Each padded arm support of a chair stands on one steel-to-wood connection, which is yours. The datum is the line where the seat board's underside meets the plane of the arm board's outer face. The arm board leans outward by 8 degrees.

Under the seat, three M8 screws go up into the board: two at 90 mm inward from the line, 18 mm either side of the centre, and one at 148 on the centre. On the arm board three more come from outside: two at 82 mm up, 28 either side, and one at 150 on the centre. The part lies inside a soft pad 30 mm thick, so it must be flat there.

People lean and push on the top of the arm board, 339 mm up: 750 N downward or 445 N outward, without yielding. 40,000 a year.

The outward push decides: 445 N × 341 mm = 152 N m, carried into the foot at its outer pair of screws. A plate 90 mm wide keeps 72 mm of steel there beside its two 9 mm holes. In 7.94 mm thickness that gives 200 MPa, against 355 for S355. A 6 mm plate would stand at 350.

So it is one plate, laser-cut and bent once by 82 degrees, which sets the 8 degree lean. The inner radius is 15 mm, about two thicknesses, so the bend doesn't crack. Each leg keeps its full width as far as its pair of screws, then tapers past the single one to 44 mm at its end, where less moment is left. The foot is 165 mm long and the upright 170.

There are no ribs or gussets: the flat plate hides in the pad. It is powder coated.

The model, in CadQuery:

```python
"""Wing bracket."""

from math import radians, tan
import cadquery as cq

PLATE = 7.94  # thickness of the steel
SCREW_HOLE = 9
WING_MOUNT = dict(lean=8, t=PLATE, r=15, w=90, tip=44, foot=165, rise=170,
                  foot_holes=[(-18, 90), (18, 90), (0, 148)], rise_holes=[(-28, 82), (28, 82), (0, 150)])


def bend_start(mount):
    return mount["r"] * tan(radians(45 - mount["lean"] / 2))


def plate(mount, leg):
    """A bracket's "foot" or "rise", tapered beyond its pair of holes; y counts from the bend."""
    w, tip, end = mount["w"] / 2, mount["tip"] / 2, mount[leg]
    start, waist = bend_start(mount), mount[leg + "_holes"][0][1] + 5
    return (
        cq.Workplane("XY")
        .polyline([(-w, start), (-w, waist), (-tip, end), (tip, end), (w, waist), (w, start)])
        .close()
        .extrude(mount["t"])
        .edges("|Z").filter(lambda e: abs(e.Center().y - waist) < 0.01).fillet(30)
        .edges("|Z and >Y").fillet(12)
        .faces(">Z").workplane(origin=(0, 0, 0))
        .pushPoints(mount[leg + "_holes"])
        .hole(SCREW_HOLE)
    )


mount = WING_MOUNT

t, angle = mount["t"], 90 - mount["lean"]
foot = plate(mount, "foot").rotate((0, 0, 0), (1, 0, 0), 180)
rise = plate(mount, "rise").translate((0, 0, -t)).rotate((0, 0, 0), (1, 0, 0), angle)
bend = (
    cq.Workplane("XZ", origin=(0, -bend_start(mount), 0))
    .center(0, -t / 2)
    .rect(mount["w"], t)
    .revolve(angle, (0, mount["r"] + t / 2, 0), (1, mount["r"] + t / 2, 0))
)

result = foot.union(bend).union(rise)
```
